Power for a robot's wrist comes from a motor behind the elbow, more than a metre away, and your part bridges that distance. At each end it receives a steel hub with a 34.53 mm spigot, 28 long; the hubs' shoulders stand 1,045 mm apart. Outside the hubs are flexible couplings, whose middles are 1,123 mm from each other, and these are the only supports. Speed is 3,025 rpm for long spells, and it must stay well clear of whirling. Torque peaks at 14 N m in both directions. A fixed guard with a 50 mm bore surrounds it. Each of our 1,000 robots a year has one.

Torque hardly matters: 14 N m stresses the thinnest section with about 4 MPa. Whirling sets the size. A tube is stiff for its weight, so the choice is steel tube, 38 mm with a 2 mm wall. Over 1,123 mm between couplings it first whirls at about 4,900 rpm, 1.6 times the working speed. A 30 × 2 tube would come down to about 3,800. The 38 mm tube still leaves 6 mm all round inside the guard.

It is sawn to 1,045 mm from S355 stock. Drawn bores aren't true enough to centre the hubs, and an eccentric hub would shake at this speed. So each end is opened to 34.5 mm for 30 mm, which makes the spigots a 0.03 mm press fit and leaves 1.75 mm of wall. The seats are 2 mm deeper than the spigots, so the shoulders close on the tube's ends. The oiled steel can be welded to the hubs.

True seats don't cure a bent tube. Drawn stock can be 1 mm out of straight over this length. At 3,025 rpm that pulls with about 120 N, and the tube's own flexing raises it to about 190 N, shared by the two couplings. So once the hubs are welded on, the shaft is pressed straight to a bow of at most 0.2 mm, which a dial at mid-length shows as 0.4 mm in a turn, and this pull comes down to about 40 N. An uneven wall pulls too, so the stock is welded from strip and then drawn, as its wall is more even than a seamless tube's. What is left is balanced out at 3,025 rpm with the hubs on, to grade G16 of ISO 21940-11, which is usual for drive shafts and leaves about 12 N. The balancing plates are welded on near the tube's ends. They are at most 1 mm thick, and so stand no prouder than the 40 mm couplings, over which the guard has to slide.

The model, in CadQuery:

```python
"""Drive tube. It first whirls at about 4,900 rpm, and works at 3,025. With its hubs welded on, it is pressed straight to a bow of 0.2 mm, and balanced."""

import cadquery as cq

TUBE_LENGTH = 1300
COUPLING_LENGTH = 66
CASE_FACE = 260
COVER_T = 24
CUP_DEPTH = 80
CROSS_X = 180
KEYED_FROM = 130
DRIVE_D = 38
DRIVE_WALL = 2
TUBE_SEAT = 30

COVER_X = CASE_FACE + COVER_T
MOTOR_5_X = COVER_X - CUP_DEPTH
DRIVE_FROM, DRIVE_TO = CROSS_X - TUBE_LENGTH + KEYED_FROM, MOTOR_5_X - 5
DRIVE_SEAT = DRIVE_D - 2 * DRIVE_WALL + 0.5
DRIVE_COLLAR = 6
DRIVE_TUBE_LENGTH = DRIVE_TO - DRIVE_FROM - 2 * (COUPLING_LENGTH + DRIVE_COLLAR)

result = (
    cq.Workplane("XY")
    .circle(DRIVE_D / 2)
    .circle(DRIVE_D / 2 - DRIVE_WALL)
    .extrude(DRIVE_TUBE_LENGTH)
    .faces(">Z")
    .workplane()
    .hole(DRIVE_SEAT, TUBE_SEAT)
    .faces("<Z")
    .workplane()
    .hole(DRIVE_SEAT, TUBE_SEAT)
)
```
